When a trombone stands with its slide on the floor, this soft tip takes the weight and keeps metal off the ground. It is pushed by hand onto a fixed peg and must stay there without glue, yet come off when worn. The peg stands on the crest of a brass strip 6.5 mm wide, which is arched across its width at a radius of 7.7 mm. From that crest, the peg has a neck 3.4 mm in diameter and 2 mm long, a 45° shoulder, and a 4.2 mm head that ends at 4.5 mm with a 1.2 mm edge radius. The load is up to 40 N, with the slide leaning up to 25° from upright, on wet or dusty floors from 0 to 40 °C. 4,000 are needed a year, plus spares.

EPDM stands water and weather, and stretches enough for the peg. The hollow has the peg's own shape, without play. To go on, its 3.4 mm neck opens to 4.2 mm, a stretch of 24%, and then closes behind the head.

The body is 9.5 mm in diameter and 7 mm tall. That leaves 2.5 mm of rubber beyond the peg's end and at least 2.2 mm all round its head. The foot is flat and wider than the strip: unloaded, it touches only the crest and stands 0.7 mm clear of the strip's edges, so the peg's end shares the load. The outer end is rounded at 4.5 mm, nearly a hemisphere, so it meets the floor on rubber when the instrument leans.

It is pressed in a two-part mould whose core forms the hollow. The same stretch that lets it onto the peg lets it strip off the core, so the mould needs no moving slides.

CAD program (CadQuery, mm):

```python
"""Bumper."""

import cadquery as cq

PEG_NECK_D, PEG_HEAD_D, PEG_NECK_L, PEG_L = 3.4, 4.2, 2, 4.5
BUMPER_D, BUMPER_L, BUMPER_DOME = 9.5, 7, 4.5


def half_section(*corners):
    """The sketch of a turned piece, from corners (diameter, z) or (diameter, z, fillet radius)."""
    points = [(d / 2, z) for d, z, *_ in corners]
    sketch = cq.Sketch().polygon(points + points[:1])
    for d, z, *radius in corners:
        if radius:
            corner = cq.selectors.NearestToPointSelector((d / 2, z, 0))
            sketch = sketch.vertices(corner).fillet(radius[0]).reset()
    return sketch


def make_peg():
    barb = (PEG_HEAD_D - PEG_NECK_D) / 2
    profile = half_section(
        (0, 0), (PEG_NECK_D, 0), (PEG_NECK_D, PEG_NECK_L, 0.5), (PEG_HEAD_D, PEG_NECK_L + barb, 0.5), (PEG_HEAD_D, PEG_L, 1.2), (0, PEG_L))
    return cq.Workplane("XZ").placeSketch(profile).revolve(360, (0, 0, 0), (0, 1, 0))


bumper = (
    cq.Workplane("XZ")
    .placeSketch(half_section((0, 0), (BUMPER_D, 0), (BUMPER_D, BUMPER_L, BUMPER_DOME), (0, BUMPER_L)))
    .revolve(360, (0, 0, 0), (0, 1, 0))
    .cut(make_peg())
)

result = bumper
```
